- Keeps spilt liquid that creeps under a shaker's control console away from the openings in the sheet housing behind it.
- Both faces are flat and slope at 30 degrees. Datum: middle of the console, on its row of keys; x runs across, y up the slope.
- The housing's open holes lie between x = -87 and 74, and between y = -15.2 and 16.5. A flush stud closes one more at x = 89, y = 0.
- The room for the seal ends at y = 23.5, the console's top edge, and at y = -19.8, where the housing bends down. Sideways it ends at x = ±97.
- Console and housing touch when screwed together. The console will be recessed 0.7 mm along the seal's path.
- No load but its own squeeze. Culture medium, detergent and 70% ethanol may reach its edge, at 5 to 40 °C.
- 1,500 a year.

Liquid on a slope only has to be led past the openings; it runs off by itself. The seal is therefore a U turned upside down: one strip across the top and a leg down each side. The lower side stays open, so that anything that does get in drains out and isn't dammed up at the openings.

The strips are 5 mm wide, and the outline is 189 x 42.5 mm. The top strip's inner edge is at y = 18.5, 2 mm above the highest opening. The legs' inner edges are at x = ±89.5, 2.5 mm outside the display's opening. They run down to y = -19, past the lowest opening but still on the flat.

Foam 1 mm thick in the 0.7 mm recess is squeezed by 30%, which takes up unevenness in the sheet and the moulding. Adhesive holds it to both faces. It is die cut in one piece, so there are no joints at the upper corners for liquid to find.

CAD program (build123d, mm):

```python
"""Console seal. It sticks to console and housing, and leads spills round the openings; downhill it is open."""

from build123d import *

CONSOLE_TOP = 23.5
SEAL_X = 94.5
SEAL_LOW = -19
SEAL_W = 5
SEAL_T = 1
CUT = Mode.SUBTRACT


def block(length, width, low, high, at=((0, 0),), mode=Mode.ADD, radius=0, taper=0):
    with BuildSketch(Plane.XY.offset(low)) as sketch, Locations(list(at)):
        RectangleRounded(length, width, radius) if radius else Rectangle(length, width)
    extrude(sketch.sketch, high - low, taper=taper, mode=mode)


height = SEAL_T

with BuildPart() as seal:
    length, middle = CONSOLE_TOP - SEAL_LOW, (CONSOLE_TOP + SEAL_LOW) / 2
    block(2 * SEAL_X, length, 0, height, [(0, middle)])
    block(2 * (SEAL_X - SEAL_W), length, 0, height, [(0, middle - SEAL_W)], CUT)

result = seal.part
```
